At 36,000 a year, this is the most numerous piece we make for our small linear axis. It does two jobs: it holds a thin plastic cover on an aluminium body, and it softens the end stop.

Datum is the cover's outer face. The cover is 1.5 mm thick with a 3.5 mm hole; behind it, the body has a plain 3 mm hole, 8 mm deep. At the end of the travel, two covers face each other 3 mm apart, and the pieces on them must meet there, with their centres 2 mm out of line. Two such pairs share a push of 50 N. The control normally stops the slide before contact.

It must go in by hand, without thread or glue, and hold the cover. Dry indoor air.

One soft moulding can be both rivet and bumper. TPU is elastic enough to be pushed into a plain hole and tough enough for repeated contact, and the quantity pays for a mould with many cavities.

The head is 1.5 mm high, half of the 3 mm gap, so two heads meet exactly at the end of the travel. It is 6 mm across and overlaps the cover's hole by 1.25 mm all round. Set 2 mm out of line, the two flats overlap by about 12 mm², so 25 N a pair press with about 2 MPa.

The shank is 6.5 mm long, 5 of them in the body. Three barbs, 3.4 mm across in the 3 mm hole, slope toward the tip and are steep toward the head, so they go in more easily than they come out. Between them the shank shrinks to 2.5 mm, which gives the squeezed material somewhere to go. The mould parts along the axis, which frees the barbs.

The part in FreeCAD (millimetres):

```python
"""Buffer. End stop and cover fastener in one; z = 0 is under the head."""

import FreeCAD as App
import Part
from FreeCAD import Vector

BUFFER_D, BUFFER_H = 6, 1.5
LEAD_IN = 0.3
SHANK_D, SHANK_L, RIB_ROOT_D, RIB_D, RIB_PITCH, RIBS = 3.1, 6.5, 2.5, 3.4, 1.5, 3

r, ribs = SHANK_D / 2, []
for k in range(RIBS):  # barbs that lean back toward the head
    z = -SHANK_L + k * RIB_PITCH
    ribs += [(RIB_ROOT_D / 2, z), (RIB_D / 2, z + RIB_PITCH - 2 * LEAD_IN), (RIB_D / 2, z + RIB_PITCH - LEAD_IN)]
points = [(0, -SHANK_L), *ribs, (RIB_ROOT_D / 2, z + RIB_PITCH), (r, z + RIB_PITCH + 2 * LEAD_IN), (r, 0), (BUFFER_D / 2, 0), (BUFFER_D / 2, BUFFER_H), (0, BUFFER_H), (0, -SHANK_L)]
profile = Part.Face(Part.makePolygon([Vector(x, 0, y) for x, y in points]))
buffer = profile.revolve(Vector(0, 0, 0), Vector(0, 0, 1), 360)
top_edges = [e for e in buffer.Edges if e.CenterOfMass.z > BUFFER_H - 0.01]
buffer = buffer.makeFillet(LEAD_IN, top_edges)

result = buffer
Part.show(result)
```
